- Turns the stroke of an underwater gripper's push rod into the swing of two jaws.
- Datum: the rod's shoulder, z 0, on the rod's axis. Beyond it the rod has an M6 thread, 9 mm long.
- Each jaw has a tail with a round end of Ø9, 10 mm thick. At mid-stroke the tails' centres lie at z 22, 9 mm either side of the axis; at the ends of the stroke they are 9.7 mm out.
- Stroke: 5 mm each way, inside a Ø24 bore.
- Force: 600 N, 800 N at peak, pushing and pulling, shared by both tails.
- Sea water with grit; 30 a year.

A groove all round lets the rod turn to any angle without losing the jaws, and makes the whole piece lathe work.

The groove is 9.2 mm wide for the Ø9 tails, so they have 0.2 mm of play. Its neck is Ø8, which clears the tails by 0.5 mm at mid-stroke, where they come closest. At 800 N the neck sees 800 / 50 = 16 MPa.

The flanges are Ø23. A tail touches them in line with its centre, at most 9.7 mm out. Its corners, 5 mm to either side, are then 10.9 mm from the axis, still 0.6 mm inside the rim. In the Ø24 bore 0.5 mm remains all round.

The M6 thread is 11 mm deep for the rod's 9 mm. The tap drill stops 4.4 mm short of the groove, and the outer flange is 4.4 mm thick as well. I turn it from 316 and passivate it for the sea.

The part in CadQuery (millimetres):

```python
"""Spool. The rod's shoulder lies at z = 20 here, and the rod points to +z."""

import cadquery as cq

PITCH = {2.5: 0.45, 3: 0.5, 4: 0.7, 5: 0.8, 6: 1, 8: 1.25, 10: 1.5, 12: 1.5}
LEAD_IN = 0.5
PIVOT = (27, 42)
JAW_TAIL_R = 4.5
SPOOL_R = 11.5
SPOOL_NECK_R = 4
SPOOL_ZS = (20, 51)


def tap_drill(size, depth):
    """Diameter and depth of the drilling under a tap."""
    return (6.8 if size == 8 else size - PITCH[size]), depth + 2 * PITCH[size]


SPOOL_GROOVE = (PIVOT[1] - JAW_TAIL_R - 0.1, PIVOT[1] + JAW_TAIL_R + 0.1)
SPOOL_TAP = (6, 11)

(start, end), (low, high) = SPOOL_ZS, SPOOL_GROOVE
spool = (
    cq.Workplane("XZ")
    .polyline([(0, start), (SPOOL_R, start), (SPOOL_R, low), (SPOOL_NECK_R, low), (SPOOL_NECK_R, high), (SPOOL_R, high), (SPOOL_R, end), (0, end)])
    .close()
    .revolve(360, (0, 0, 0), (0, 1, 0))
    .faces("<Z").edges().chamfer(LEAD_IN)
    .faces("<Z").workplane(origin=(0, 0, start)).hole(*tap_drill(*SPOOL_TAP))
    .faces("<Z").workplane(origin=(0, 0, start)).hole(*SPOOL_TAP)
)

result = spool
```
